A stainless lever on the docking arm's pivot works a limit switch. One central M6 stainless cap screw holds it, with a head 10 mm across and a preload of about 5 kN. Two 4 mm pins, 10 mm either side of the screw, turn the lever with the pivot, and their ends stand 1 mm above its face.

Please design the washer that goes under the screw's head. It has to lie flat on the lever in spite of the pins, and the stainless screw must not seize on it when it is tightened or undone. The lever's round end is 60 mm across, and the washer should stay within it. The place is outside, in vacuum. One arm is built a year, with one washer.

Stainless turning on stainless tends to gall, so the washer is phosphor bronze. It is turned from bar and parted off.

The pins stand 1 mm proud. Two 4.5 mm holes let them through, and a thickness of 2 mm keeps their ends 1 mm below the top. The holes are drilled in a jig, so that they match the pins' 20 mm spacing.

Between the 6.6 mm bore and the 10 mm head the screw presses on 44 mm². At 5 kN that is about 113 MPa, which hard bronze bears. The pin holes begin 7.75 mm from the centre, so the head, with its 5 mm radius, sits on whole metal.

The outside is 36 mm. This leaves a rim of 5.75 mm beyond the pin holes and stays well inside the lever's round end.

The model, in build123d:

```python
"""Lever washer."""

from math import cos, hypot, radians, sin
from build123d import *

CLEAR = {3: 3.4, 4: 4.5, 5: 5.5, 6: 6.6, 8: 9}  # ISO 273 medium
LEVER_PIN_R = 10
LEVER_WASHER = (36, 2)


def polar(r, angle):
    return r * cos(radians(angle)), r * sin(radians(angle))


def ring(r, count, start=0):
    return [polar(r, start + 360 * k / count) for k in range(count)]


def level(z, points):
    """Places on a face at height z that looks up."""
    return [Pos(x, y, z) for x, y in points]


DOWN = (Align.CENTER, Align.CENTER, Align.MAX)


def outline(points, plane=Plane.XY, radius=0):
    """A polygon; a point's third number rounds that corner, and radius the others."""
    corners = [p[:2] for p in points]
    if sum(a[0] * b[1] - a[1] * b[0] for a, b in zip(corners, corners[1:] + corners[:1])) < 0:
        corners.reverse()
    with BuildSketch(plane) as sketch:
        Polygon(*corners, align=None)
        for x, y, r in ((*p, radius)[:3] for p in points):
            if r:
                fillet(sketch.vertices().sort_by_distance((x, y, 0))[0], r)
    return sketch.sketch


def broken(points):
    """The corners of a turned section (r, z); a point's third number chamfers that corner."""
    corners = []
    for before, (r, z, *size), after in zip(points[-1:] + points[:-1], points, points[1:] + points[:1]):
        for other in (before, after) if size else ():
            share = size[0] / hypot(other[0] - r, other[1] - z)
            corners.append((r + (other[0] - r) * share, z + (other[1] - z) * share))
        if not size:
            corners.append((r, z))
    return corners


def section(points):
    return outline(broken(points), Plane.XZ)


def tube(inner, outer, low, high, lead=0):
    """The section of a plain ring between two radii."""
    return section([(r, z, lead) if lead and r else (r, z) for r, z in ((inner, low), (outer, low), (outer, high), (inner, high))])


def holes(places, diameter, depth):
    with Locations(*places):
        Cylinder(diameter / 2, depth, align=DOWN, mode=Mode.SUBTRACT)


diameter, thickness = LEVER_WASHER
with BuildPart() as washer:
    revolve(tube(CLEAR[6] / 2, diameter / 2, 0, thickness), Axis.Z)
    holes(level(thickness, ring(LEVER_PIN_R, 2, 90)), CLEAR[4], thickness)

result = washer.part
```
